This channel is the sliding half of a sprung stay that props a washer's lid and lets go in a fire. Datum: the rod's axis, level with the lid pin; y towards the lid, z up.

- Lid pin, 5 mm, at y 28, z 0, in a bracket 20.4 mm wide inside. It rests on a lever's nose and must leave downward once the lever drops.
- Lever, 16.2 mm wide, inside the channel: 5 mm pivot pin at y 15, z 0.
- Fusible link on the front: M4 screw at z -36; it pulls 88 N.
- Spring, 15.5 mm across, with a 16 mm washer; its seat, inside at z -46, pushes up with 190 N.
- The rod's 5 mm cross pin travels from z -198 (lid open) to -153 (shut). Open, it must catch lightly and let go by hand.
- Wet, gritty; 20,000 a year.

Rod, spring and lever all have to sit between two like cheeks, so the channel is a U, stamped and bent from 1.21 mm DC01 and zinc-plated. Outside it is 19.5 mm wide, with 0.45 mm of play a side in the lid's bracket.

Slots 5.2 mm wide guide the cross pin. They are 48 mm long between end centres for 44 mm of travel. At the open end they step 1.5 mm sideways into a notch, which catches the pin. The notch has a 35 degree ramp, as a square step would not let go by hand.

At the head each cheek forms a hook, open below. It keeps the lid pin from moving sideways but doesn't carry it, so the pin is free as soon as the lever drops.

At the lever's pivot 190 + 88 = 278 N press on two cheeks: 278 / (2 x 5 x 1.21) = 23 MPa.

The model, in CadQuery:

```python
"""Stay channel. z = 0 is at the rod's lower pivot, STAY_L (263.7 mm) below the brief's datum."""

from math import atan2, degrees, hypot, radians, sqrt, tan
import cadquery as cq

G22 = 0.76
G18 = 1.21
M4_HOLE = 4.5
PIN_HOLE = 5.2
LEG_H = 600
TANK_H = 262
RIM_Z = LEG_H + TANK_H
CURL_R = 2.3
KNUCKLE_R = CURL_R + G18
HINGE_Y, HINGE_Z, LID_ANGLE = 259, RIM_Z + KNUCKLE_R, 63
LID = dict(length=720, width=483, corner=70, depth=14, edge=5, t=G22, flange=23, lip=-7)
LID_TOP = LID["depth"] - KNUCKLE_R  # above the axis of the lid's hinge
HAT_H = 15
WALL_PIN_Y, WALL_PIN_Z, LID_PIN_AT, LID_PIN_OFF = 208, 850, 272, 11
EAR_R = 7
STAY_W = 19.5
STAY_FRONT = -12.5
STAY_BACK = 9
STAY_FROM = 57
SLOT_AT = 66
SLOT_L = 48
NOTCH, RAMP = 1.5, 35
SLOT = [(NOTCH, SLOT_AT - NOTCH / tan(radians(RAMP))), (0, SLOT_AT), (0, SLOT_AT + SLOT_L)]  # centre line (y, z)
PIVOT_Y = 15
LEVER_Y = 28
LEVER_UP = 13
HOOK_R = PIN_HOLE / 2
HOOK_BACK = LEVER_Y + 7.5
HOOK_UP = 11
HOOK_DOWN = 3
NOSE_DOWN = 10
LINK_SPAN = 42
LINK_END = 6
LID_AT = cq.Location((0, HINGE_Y, HINGE_Z), (1, 0, 0), -LID_ANGLE)
HAT_Z = LID_TOP - G22 - HAT_H
LUG_AT = LID_AT * cq.Location((0, -LID_PIN_AT, HAT_Z - LID_PIN_OFF))
REACH = cq.Vector(*LUG_AT.toTuple()[0]) - cq.Vector(0, WALL_PIN_Y, WALL_PIN_Z)
STAY_L = sqrt(REACH.Length**2 - LEVER_Y**2)
LINK_TOP, WEB_TO = STAY_L + LEVER_UP - LINK_END - 1, STAY_L - 14
HOOK = [(LEVER_Y - HOOK_R, -NOSE_DOWN, 8), (LEVER_Y - HOOK_R, HOOK_R, 2.5), (LEVER_Y + HOOK_R, HOOK_R, 2.5), (LEVER_Y + HOOK_R, -HOOK_DOWN, 1),
        (HOOK_BACK, -HOOK_DOWN, 2), (HOOK_BACK, HOOK_UP, 8), (STAY_FRONT + 6, EAR_R, 6)]
CHANNEL_CHEEK = [(STAY_FRONT, STAY_FROM, 0), (STAY_BACK, STAY_FROM, 3), (STAY_BACK, STAY_L - 45, 20), *[(y, STAY_L + z, r) for y, z, r in HOOK],
                 (STAY_FRONT + 6, WEB_TO, 1.5), (STAY_FRONT, WEB_TO, 0)]


def u_bar(width, base, depth, r):
    """A long solid bar from y = base towards +y, with its two corners at the base rounded."""
    return (
        cq.Workplane("XY", origin=(0, base, 0))
        .box(width, depth, 2 * STAY_L, centered=(True, False, False))
        .edges("|Z and <Y")
        .fillet(r)
    )


# A U of 18 gauge
depth = 2 * (HOOK_BACK - STAY_FRONT)
channel = u_bar(STAY_W, STAY_FRONT, depth, 2 * G18).cut(
    u_bar(STAY_W - 2 * G18, STAY_FRONT + G18, depth, G18)
)

# Outline of the two like cheeks
cheek = (
    cq.Workplane("YZ")
    .polyline([c[:2] for c in CHANNEL_CHEEK])
    .close()
    .extrude(STAY_W, both=True)
)
for y, z, r in CHANNEL_CHEEK[1:-1]:
    cheek = cheek.edges(cq.selectors.NearestToPointSelector((0, y, z))).fillet(r)

# Pivot hole
pivot = (
    cq.Workplane("YZ")
    .center(PIVOT_Y, STAY_L)
    .circle(PIN_HOLE / 2)
    .extrude(STAY_W, both=True)
)
result = channel.intersect(cheek).cut(pivot)

# Slot with its notch
for (y0, z0), (y1, z1) in zip(SLOT, SLOT[1:]):
    slot = (
        cq.Workplane("YZ")
        .center((y0 + y1) / 2, (z0 + z1) / 2)
        .slot2D(hypot(y1 - y0, z1 - z0) + PIN_HOLE, PIN_HOLE, degrees(atan2(z1 - z0, y1 - y0)))
        .extrude(STAY_W, both=True)
    )
    result = result.cut(slot)

# M4 hole in the web
result = result.cut(
    cq.Workplane("XZ", origin=(0, STAY_FRONT, LINK_TOP - LINK_SPAN))
    .circle(M4_HOLE / 2)
    .extrude(4, both=True)
)
```
